- Holds the lower end of a spacer between the two frame plates of a drone.
- It comes from below through a 3.4 mm hole in a 2 mm aluminium plate, into the spacer's M3 thread.
- The spacer is 6 mm across, 30 mm long and threaded right through; another screw enters 6 mm from its far end.
- It is turned with the fingers, with no tool, and hangs in free air under the plate.
- It carries only its own clamping pull; thread lock keeps it from shaking loose.
- Every gram flies, and it gets wet.
- 60 a year.

Fingers need something larger than an M3 head, so I give it a round head 9 mm across. A neck of 6 mm, 2.5 mm long, holds the head off the plate so that fingertips get round its edge. The neck also makes the seat, as wide as the spacer on the plate's other side, so the plate is squeezed between equal faces.

A smooth head would not be enough. Wet fingers that pinch it with 40 N, at a friction of about 0.2, would bring only 0.07 N m to its 9 mm, and slip when thread lock has to be broken loose, which can ask for 0.17 N m. So the head's flank has a straight knurl of 0.8 mm pitch, 35 grooves 0.25 mm deep, rolled in the same holding. The flank is turned to 8.85 mm first, since rolling raises it to 9. Both rims of the head have a 0.3 mm chamfer, in which the grooves run out.

The knurl lifts the grip to about 0.5, and so the torque to 0.18 N m. That is enough only for a low-strength thread lock on two turns of the thread. At about 5 N/mm² it holds this 1 mm with 0.07 N m, and a screw tightened to 0.1 N m asks for at most as much again, 0.17 N m together. A medium thread lock, or one along the whole stud, would beat the fingers. The margin is thin, so wet fingers must loosen a first knurled piece, with its thread lock cured, before the rest are made.

The stud is 8 mm long: 2 mm in the plate and 6 mm in the spacer, well short of the other screw. Behind the thread is a relief 2.2 mm in diameter and 1.6 mm wide. It lies inside the plate's thickness, so the neck can seat before the thread runs out.

That relief is the weakest section, 3.8 mm². This is why I turn the piece from 7075 and not from a softer alloy. It comes off the bar in one holding and is anodised.

The model, in CadQuery:

```python
"""Thumb screw, drawn head up: z = 0 is its seat on the plate's underside. In the drone the head hangs down and the stud points up."""

import cadquery as cq

M3 = 3
THUMB_D, THUMB_H, THUMB_NECK_D, THUMB_NECK_H, THUMB_STUD = 9, 11, 6, 2.5, 8
STUD_RELIEF = (2.2, 1.6)  # diameter and width behind an M3 stud
BREAK = 0.3
KNURL_GROOVES, KNURL_DEPTH = 35, 0.25  # straight, 0.8 mm pitch; shallower than the chamfers, so that it runs out in them


def stud_section(length):
    """An M3 stud under z = 0, from its tip to its relief."""
    neck = STUD_RELIEF[0] / 2
    return [(0, -length), (M3 / 2 - 0.4, -length), (M3 / 2, 0.4 - length), (M3 / 2, -STUD_RELIEF[1]), (neck, -STUD_RELIEF[1]), (neck, 0)]


r, neck = THUMB_D / 2, THUMB_NECK_D / 2
screw = (
    cq.Workplane("XZ")
    .polyline([*stud_section(THUMB_STUD), (neck, 0), (neck, THUMB_NECK_H), (r - BREAK, THUMB_NECK_H), (r, THUMB_NECK_H + BREAK), (r, THUMB_H - BREAK), (r - BREAK, THUMB_H), (0, THUMB_H)])
    .close()
    .revolve(360, (0, 0), (0, 1))
)
grooves = (  # the knurl's grooves, for wet fingers
    cq.Workplane("XY")
    .workplane(offset=THUMB_NECK_H)
    .polarArray(r, 180 / KNURL_GROOVES, 360, KNURL_GROOVES)
    .polygon(4, 2 * KNURL_DEPTH)
    .extrude(THUMB_H - THUMB_NECK_H)
)

result = screw.cut(grooves)
```
